Two parallel graphite plates of one polarity end in flat ears, 24.5 mm apart face to face. Your part bridges them, sets that distance and carries up to 33 A from one to the other. Each ear is 40 mm long and 32 mm high. Two 8 mm rods run through both ears, 9 mm from one long edge and 10 mm either side of the ear's middle. They clamp the joint with 375 N in all.

Many of these joints lie in a row, so errors in width add up: hold ±0.02 mm. The row must stay tight from 20 to 480 °C on rods that grow 7.6e-6/K. Vacuum, silane, ammonia and a hydrofluoric acid strip rule out metal. We need 14,400 a year.

I fill the whole ear with a solid graphite block, 40 × 32 × 24.5 mm, ordered at 7.6e-6/K so that the row grows with its rods. Separate sleeves round the rods would be lighter, but would touch the ears over a fraction of the area.

The two 8.4 mm holes leave 1,169 mm² of contact, pressed at 375 / 1,169 = 0.32 MPa. At 13 µΩ·m the block itself has 0.27 mΩ, so 33 A loses only 9 mV in it.

The blocks are milled and drilled lying flat, faced off their carrier, then ground to width. Only the two contact faces need the ±0.02 mm. The plain shape lets many be ground together, which matters at 14,400 a year, and it has no pocket that would hold acid.

The part in build123d (millimetres):

```python
"""Contact block."""

from build123d import *

PLATE_T = 2.5
GAP = 11
BLOCK_L, BLOCK_H, BLOCK_W = 40, 32, 2 * GAP + PLATE_T
ROD_EDGE, END_ROD_PITCH = 9, 20
END_HOLE = 8.4
BLOCK_HOLES = [(side * END_ROD_PITCH / 2, ROD_EDGE) for side in (-1, 1)]

with BuildPart() as part:
    Box(BLOCK_L, BLOCK_H, BLOCK_W, align=(Align.CENTER, Align.MIN, Align.CENTER))
    with Locations(BLOCK_HOLES):
        Hole(END_HOLE / 2)

result = part.part
```
